We need the cylinder of an oil damper that slows a piano lid. A piston 9.46 mm across and 4 mm long travels 17.6 mm in it toward the closed tail, where a welded plug has a spigot 10.4 mm across and 1 mm long. Fully out, the piston's rear face is 34.55 mm from the tail end.

From there a rod guide follows: a foam sleeve 9.9 mm across up to 50.05 mm, then a land 10.45 mm across and 3.4 mm long with an O-ring, then a 0.8 mm washer. All of it must be held in for good, with a 4 mm rod passing through. The damper's lever shrinks as the lid falls, so resistance must rise steeply along the stroke, with 2,000 cSt oil and no adjuster. Pressure on the tail side reaches 16.5 MPa near the end of the stroke. An arm folds over it, 8 mm from the axis. 30,000 a year.

Drawn S235 tube, 12 mm outside, welds to the plug and is ductile enough to roll over at the other end. It clears the arm by 2 mm.

- **Bore:** reamed to 9.5 mm, which leaves the piston 0.02 mm a side.
- **Metering groove:** 1 mm wide and 0.5 mm deep at the bore's mouth, rising at 1° toward the tail. Along the piston it is 0.43 to 0.50 mm deep at the start and 0.12 to 0.19 mm at the end, so resistance rises with no moving part.
- **Steps:** the bore opens to 10 mm for the foam and 10.5 mm for the land. The ledge between them locates the guide. Bore and counterbore are cut in one chucking, to keep piston and guide in line.
- **Rim:** 0.75 mm thick, rolled in over the washer to an 8 mm hole. Braking pressure doesn't reach it.
- **Strength:** the wall under pressure is thinnest at the plug's socket, 0.75 mm: 16.5 × 10.5 / (2 × 0.75) = 116 MPa, against 235 MPa yield.

The part in CadQuery (millimetres):

```python
"""Cylinder tube. With its rim turned in over the washer."""

from math import radians, tan
import cadquery as cq

TUBE_D, TUBE_L, RIM_R = 12, 55, 1.2
BORE, CHAMBER, COUNTERBORE = 9.5, 10, 10.5  # for piston, foam and guide
BYPASS_W, BYPASS_DEEP, BYPASS_SLOPE = 1, 0.5, 1  # the groove's width, depth at its mouth, and degrees; about 5 s to fold under 20 N
RIM_T, RIM_HOLE = (TUBE_D - COUNTERBORE) / 2, 8
SOCKET_L = 1.2
WASHER_T = 0.8
LAND_L = 3.4
FOAM_L = 15
LIP_L = 0.5
SEAT_Z = TUBE_L - RIM_T - WASHER_T - LAND_L  # of the guide
FOAM_Z = SEAT_Z - FOAM_L
BORE_L = FOAM_Z - LIP_L
BYPASS_FROM, BYPASS_TO = BORE_L - BYPASS_DEEP / tan(radians(BYPASS_SLOPE)), FOAM_Z + LIP_L

bore = (
    cq.Workplane("XZ")
    .polyline([(0, 0), (COUNTERBORE / 2, 0), (COUNTERBORE / 2, SOCKET_L), (BORE / 2, SOCKET_L), (BORE / 2, BORE_L),
               (CHAMBER / 2, FOAM_Z), (CHAMBER / 2, SEAT_Z), (COUNTERBORE / 2, SEAT_Z), (COUNTERBORE / 2, TUBE_L - RIM_T),
               (0, TUBE_L - RIM_T)])
    .close()
    .revolve(360, (0, 0, 0), (0, 1, 0))
)

rise = (BYPASS_TO - BYPASS_FROM) * tan(radians(BYPASS_SLOPE))
bypass = (
    cq.Workplane("XZ")
    .polyline([(0, BYPASS_FROM), (BORE / 2, BYPASS_FROM), (BORE / 2 + rise, BYPASS_TO), (0, BYPASS_TO)])
    .close()
    .extrude(BYPASS_W / 2, both=True)
)

result = (
    cq.Workplane("XY")
    .circle(TUBE_D / 2)
    .extrude(TUBE_L)
    .faces(">Z").edges().fillet(RIM_R)
    .cut(bore)
    .faces(">Z").workplane().hole(RIM_HOLE)
    .cut(bypass)
)
```
